Two steel tubes, 22.2 mm in diameter, reach out 0.65 m from a robot's swivelling head and carry a hose bundle at their far end. They need a base on the head. Take the middle between the deck's two M8 threads as zero; the threads are at x = ±16. The tubes run along x, one above the other, 51 and 82 mm over the deck and with their axes at y = −30. Both begin at x = 26 and go off toward negative x. A motor's side lies at y = −59, and the flat deck ends at x = 29. Toward negative x, the 19 mm thick foot of another bracket lies on the deck up to x = −29. Hoses and tubes together put about 26 N m on the joint, more when the head stops sharply. The tubes will be welded on. 150 sets a year.

A flat face beside both tubes gives each a long weld, so the base is an angle of 9.53 mm S235, laser cut and bent once. The thick sheet keeps the foot from flexing between only two screws, and takes the weld's heat with less warping.

The upright is 102 mm high, about 9 mm above the upper tube. Its inner face lies 11.1 mm from the tubes' axes, so they rest against it over 54 mm of its 56 mm width. The hoses' moment acts in the plane of this plate, where it is stiffest. Its back stays about 8 mm off the motor.

The foot is 66.6 mm long and carries two 9 mm holes, 16 mm from the toe. There the M8 heads stand 12 mm outside the tubes, and a key reaches them from above after welding. At 26 N m, with the foot tipping on its edge, the far screw takes about 26 / 0.044 = 590 N. Paint follows the welding.

The part in CadQuery (millimetres):

```python
"""Outrigger foot.

The origin is the middle of the toe's lower edge, on the deck. Here x runs from the toe to the upright
(the brief's -y) and y along the tubes (the brief's x); the middle between the threads is at x = 16.
"""

import cadquery as cq

CLEARANCE = {3: 3.4, 4: 4.5, 5: 5.5, 6: 6.6, 8: 9, 10: 11, 12: 13.5, 16: 18}
HEAVY = 9.53
SHEET_CORNER = 3
BRACKET_PITCH = 32
BRACKET_Y = 104
OUTRIGGER_D = 22.225
OUTRIGGER_Y = 74


def angle_bracket(thick, radius, foot, upright, width=56):
    """An L, by its outside lengths."""
    outside = radius + thick
    return (
        cq.Workplane("XZ")
        .moveTo(0, 0)
        .lineTo(foot - outside, 0)
        .tangentArcPoint((foot, outside), relative=False)
        .lineTo(foot, upright)
        .lineTo(foot - thick, upright)
        .lineTo(foot - thick, outside)
        .tangentArcPoint((foot - outside, thick), relative=False)
        .lineTo(0, thick)
        .close()
        .extrude(width / 2, both=True)
        .edges("(|Z and <X) or (|X and >Z)")
        .fillet(SHEET_CORNER)
    )


FOOT_EDGE = 16

foot = (
    angle_bracket(HEAVY, 13, BRACKET_Y + FOOT_EDGE - OUTRIGGER_Y + OUTRIGGER_D / 2 + HEAVY, 102)
    .faces("<Z")
    .workplane(origin=(FOOT_EDGE, 0, 0))
    .pushPoints([(0, -BRACKET_PITCH / 2), (0, BRACKET_PITCH / 2)])
    .hole(CLEARANCE[8], HEAVY + 1)
)

result = foot
```
